An open toothed belt pulls the table of a slide. This part ties one belt end to it. Datum: end face of the table's web, centre line of the table, and the deck before the web.

- Web: reaches 6.2 mm from the centre line on the belt side, 4.6 mm on the other; M5 thread on the centre line, 4.5 mm above the deck, tightened to 3 N m
- Belt: 15 mm wide, on edge, 3 mm above the deck; pitch line 8.6 mm and back 9.17 mm to one side
- A toothed stopper, 15.8 mm long, comes in from above, between 4.6 mm and the belt. Its tab, 9.8 mm long and 4 mm thick, crosses the centre line, top 18.5 mm above the deck, held by a vertical M4 screw 9 mm from the web.
- The belt's back must be squeezed by 0.15 mm
- Pull: 442 N, away from the web
- Room: 13 mm on the belt side, 7 mm on the other, 19.5 mm high
- 2,400 a year

The belt pulls 8.6 mm off the screw's line and tries to swing the holder off the web. Pivoting on the far edge, 4.6 mm beyond the screw, it exerts 442 × 13.2 = 5.8 N m. An M5 at 3 N m clamps with about 3 kN and resists with 3,000 × 4.6 = 13.8 N m, so one screw is enough.

The belt slot is open above and 4.42 mm wide, which gives the 0.15 mm squeeze. Chamfers lead belt and stopper in. The outer wall is only 2.6 mm thick, so the part is steel, three times as stiff as aluminium.

The stopper's tab lies in a notch 10 mm long and 4 mm deep. The pull bears on 4 × 9.2 mm, or 12 MPa, so the M4 screw only holds the stopper down.

It is milled from bright bar, 18 mm long, with the long M5 hole drilled in a jig. Zinc plating protects it.

The model, in build123d:

```python
"""Belt holder. Stands on the table's deck against the end of the web. Its slot is open above, and takes a belt end together with its stopper.

x is counted from the middle of its length, 9 mm from the web; y from the table's centre line, with the belt at -y;
z from the base face of the slide, 22.5 mm below the deck.
"""

import math
from build123d import *

LEAD = 0.5                                             # chamfers at the mouth of the belt slot
PITCH = 3
TEETH = 18
TURN = PITCH * TEETH
PITCH_R = TURN / (2 * math.pi)
CORD_DEPTH = 0.38                                      # from the pitch line to the land between the teeth
PULLEY_R = PITCH_R - CORD_DEPTH
BELT_BACK = 0.96
WEB_FAR = 4.6
DECK_Z = 22.5
HOLDER_L, HOLDER_TOP, HOLDER_WALL, HOLDER_FLOOR = 18, 41, 2.6, 25.2
HOLDER_SCREW_Z = 27
LAND_Y = PULLEY_R + BELT_BACK - 0.15                   # the stopper squeezes the belt against this wall by 0.15
STOPPER_THREAD = 5.5
TAB_L, TAB_Z, TAB_PLAY = 9.8, 37, 0.1                  # the stopper's tab hands the belt's pull to the holder
SCREWS = {3: (0.5, 3.4, 5.5, 2.5), 4: (0.7, 4.5, 7, 3), 5: (0.8, 5.5, 8.5, 4), 6: (1, 6.6, 10, 5)}
CLEAR = {d: row[1] for d, row in SCREWS.items()}
HANG, STAND = (Align.CENTER, Align.CENTER, Align.MAX), (Align.CENTER, Align.CENTER, Align.MIN)


def outline(corners):
    """A face through corners (u, v) or (u, v, radius)."""
    with BuildSketch() as face:
        Polygon(*[c[:2] for c in corners], align=None)
        for u, v, radius in (c for c in corners if len(c) == 3):
            fillet(face.vertices().sort_by_distance((u, v, 0))[0], radius)
    return face.sketch


def on_end(x, spots, way=1):
    """Places (y, z) on an end face that looks toward +x or -x."""
    return [Location((x, y, z), (0, 90 * way, 0)) for y, z in spots]


def bore(d, depth, lead=0):
    Cylinder(d / 2, depth, align=HANG, mode=Mode.SUBTRACT)
    if lead:
        Cone(d / 2, d / 2 + lead, lead, align=HANG, mode=Mode.SUBTRACT)


def tap_drill(d, thread):
    """Diameter and depth of the hole under a blind thread."""
    return d - SCREWS[d][0], thread + 3 * SCREWS[d][0]


wall = -LAND_Y - HOLDER_WALL
section = outline([(wall, DECK_Z), (WEB_FAR, DECK_Z), (WEB_FAR, HOLDER_TOP), (LEAD - WEB_FAR, HOLDER_TOP), (-WEB_FAR, HOLDER_TOP - LEAD),
                   (-WEB_FAR, HOLDER_FLOOR), (-LAND_Y, HOLDER_FLOOR), (-LAND_Y, HOLDER_TOP - LEAD), (-LAND_Y - LEAD, HOLDER_TOP), (wall, HOLDER_TOP)])
with BuildPart() as holder:
    extrude(Plane.YZ * section, HOLDER_L / 2, both=True)
    with Locations((0, 0, TAB_Z)):
        Box(TAB_L + 2 * TAB_PLAY, 2 * WEB_FAR, HOLDER_TOP - TAB_Z, align=STAND, mode=Mode.SUBTRACT)
        bore(4, STOPPER_THREAD)
        bore(tap_drill(4, 0)[0], TAB_Z - HOLDER_SCREW_Z)
    with Locations(*on_end(HOLDER_L / 2, [(0, HOLDER_SCREW_Z)])):
        bore(CLEAR[5], HOLDER_L)

result = holder.part
```
